Each driven digit of a prosthetic hand swings through up to 75 degrees on a fixed, hard-chromed shaft of 6 mm. This bush is the bearing between them, 600 a year. The link has two cheeks, each 2 mm thick with an 8 mm hole, and measures 17.4 mm over them; it must carry the bush round with it. Between the cheeks a hardened rope pulley with an 8 mm bore has to turn freely on the bush. A washer, 0.4 mm thick with an 8 mm bore, goes on the far end as a thrust face. The arms beside the link leave 0.55 mm on each side. The rope pulls with up to 1,200 N, 4.7 mm off the link's middle toward the washer, and grease is renewed once a year.

Slow swings under high load on a hard shaft, with grease once a year, suit phosphor bronze. The bush is turned from bar in one set-up, so bore, journal and flange run true to each other.

It goes right through the link. The shaft then carries the load over 18.15 mm, and the pulley turns on the bush instead of wearing the shaft. The mean pressure is 1,200 / (6.07 x 18.15) = 11 MPa; with the rope 4.7 mm off the middle it rises to about 30 MPa at the loaded end, from the rope alone.

Only the first cheek holds it. There it is 8.03 mm thick, a press fit; beyond, 7.95 mm, so that it slides through the pulley and the far cheek, and the pulley stays free.

The flange, 10.6 mm across and 0.4 thick, is one thrust face. The far end stands 0.35 mm out of the link to centre the washer, just under its thickness.

CAD program (FreeCAD, mm):

```python
"""Knuckle bush. Runs right through a link, pressed in one cheek and borne by the other. The pulley turns on it, so the pull of the brake band round the pulley stays in the link; 37 MPa at the rated loads, 20 kg on a hooked finger or 8 kg on a fingertip. z = 0 is the outer face of the cheek that holds it; the link's middle lies at z = -8.7."""

import FreeCAD as App
import Part
from FreeCAD import Vector

BUSH_D = 8
BUSH_FLANGE_D = 10.6
BUSH_FLANGE = 0.4
BARREL_W = 17.4
CHEEK_T = 2
BUSH_BORE = 6.07


def half_section(points):
    """The profile of a turned piece, as (radius, z)."""
    corners = [Vector(r, 0, z) for r, z in points]
    return Part.Face(Part.makePolygon(corners + corners[:1]))


bore, seat, journal, end = BUSH_BORE / 2, BUSH_D / 2 + 0.015, BUSH_D / 2 - 0.025, 0.05 - BARREL_W - BUSH_FLANGE
bush = half_section([
    (bore, end),
    (journal - 0.15, end),
    (journal, end + 0.15),
    (journal, -CHEEK_T - 0.1),
    (seat, 0.1 - CHEEK_T),
    (seat, 0),
    (BUSH_FLANGE_D / 2, 0),
    (BUSH_FLANGE_D / 2, BUSH_FLANGE),
    (bore, BUSH_FLANGE),
]).revolve(Vector(0, 0, 0), Vector(0, 0, 1), 360)

result = bush
Part.show(result)
```
